Users of an air conditioner press its keys through a printed skin over a bought membrane switch. The skin has to show where each key is, by touch as well as by eye.

Datum: middle of the switch; mm.

- Switch: 102 x 46 with corners of radius 2.5, flat, self-adhesive.
- Eight snap domes, 0.6 high, needing 1.5 N. Centres: x -33 at y 14.7, 4.9, -4.9 and -14.7; (0, -13.5); x 33 at y 13.5, 1 and -12.5. The last is the power key.
- Two lenses stand about 0.3 proud of the switch and should end flush with the skin: 20.5 x 17.5 at (0, 9.5) and 19 x 6 at (0, -4), both with corners of radius 1.
- Finger grease, cleaning agents and years of presses.
- 200,000 a year.

The skin must flex at every press without cracking, which polyester film does well. At 0.28 mm it ends flush with the lenses.

Over each dome a hollow pillow, 0.6 mm high, is embossed warm, so the film rests on the dome and does not preload it. The pillows' walls slope at 45°: a low, sloping wall stretches the film little and gives way easily under a finger.

Seven keys are rounded rectangles, 15.5 to 17.5 mm wide. The power key is round, 10.5 mm across, so it can be found by touch. In the left column, 6.8 mm high keys leave 1.8 mm of flat film between pillows, which stays stuck down and keeps the keys apart.

Outline and both windows are trimmed after embossing, because the film draws in slightly. The windows have 0.15 mm of play round the lenses.

The model, in FreeCAD:

```python
"""Keypad overlay. Polyester film with a hollow pillow embossed over each of the membrane's domes."""

import FreeCAD as App
import Part
from FreeCAD import Vector

KEYPAD_W = 102
KEYPAD_H = 46
KEYPAD_R = 2.5
OVERLAY_T = 0.28
KEY_RISE = 0.6
KEYS = [*[(-33, 14.7 - 9.8 * k, 15.5, 6.8) for k in range(4)], (0, -13.5, 17.5, 6.8), (33, 13.5, 15.5, 7.5), (33, 1, 15.5, 7.5)]
POWER_KEY, POWER_D = (33, -12.5), 10.5
WINDOWS, WINDOW_R, WINDOW_PLAY = [(0, 9.5, 20.5, 17.5), (0, -4, 19, 6)], 1, 0.3  # digits, remote receiver


def rounded_block(u, v, w, h, r, z, t):
    block = Part.makeBox(w, h, t, Vector(u - w / 2, v - h / 2, z))
    uprights = [e for e in block.Edges if abs(e.tangentAt(e.FirstParameter).z) > 0.5]
    return block.makeFillet(r, uprights)


def keypad_sheet():
    sheet = rounded_block(0, 0, KEYPAD_W, KEYPAD_H, KEYPAD_R, 0, OVERLAY_T)
    for u, v, w, h in WINDOWS:
        sheet = sheet.cut(rounded_block(u, v, w + WINDOW_PLAY, h + WINDOW_PLAY, WINDOW_R, 0, OVERLAY_T))
    return sheet


def key_pads():
    """The keys, on z = 0, with walls at 45 degrees."""
    pads = [Part.makeCone(POWER_D / 2 + KEY_RISE, POWER_D / 2, KEY_RISE, Vector(*POWER_KEY, 0))]
    skirt = OVERLAY_T / 2  # straight foot below z = 0, so that the chamfer can take the full rise
    for u, v, w, h in KEYS:
        key = rounded_block(u, v, w + 2 * KEY_RISE, h + 2 * KEY_RISE, 1.2 + KEY_RISE, -skirt, KEY_RISE + skirt)
        top = max(key.Faces, key=lambda f: f.CenterOfMass.z)
        pads.append(key.makeChamfer(KEY_RISE, top.Edges))
    return pads


pads = key_pads()
raised = [pad.translated(Vector(0, 0, OVERLAY_T)) for pad in pads]
result = keypad_sheet().fuse(raised).cut(pads).removeSplitter()
Part.show(result)
```
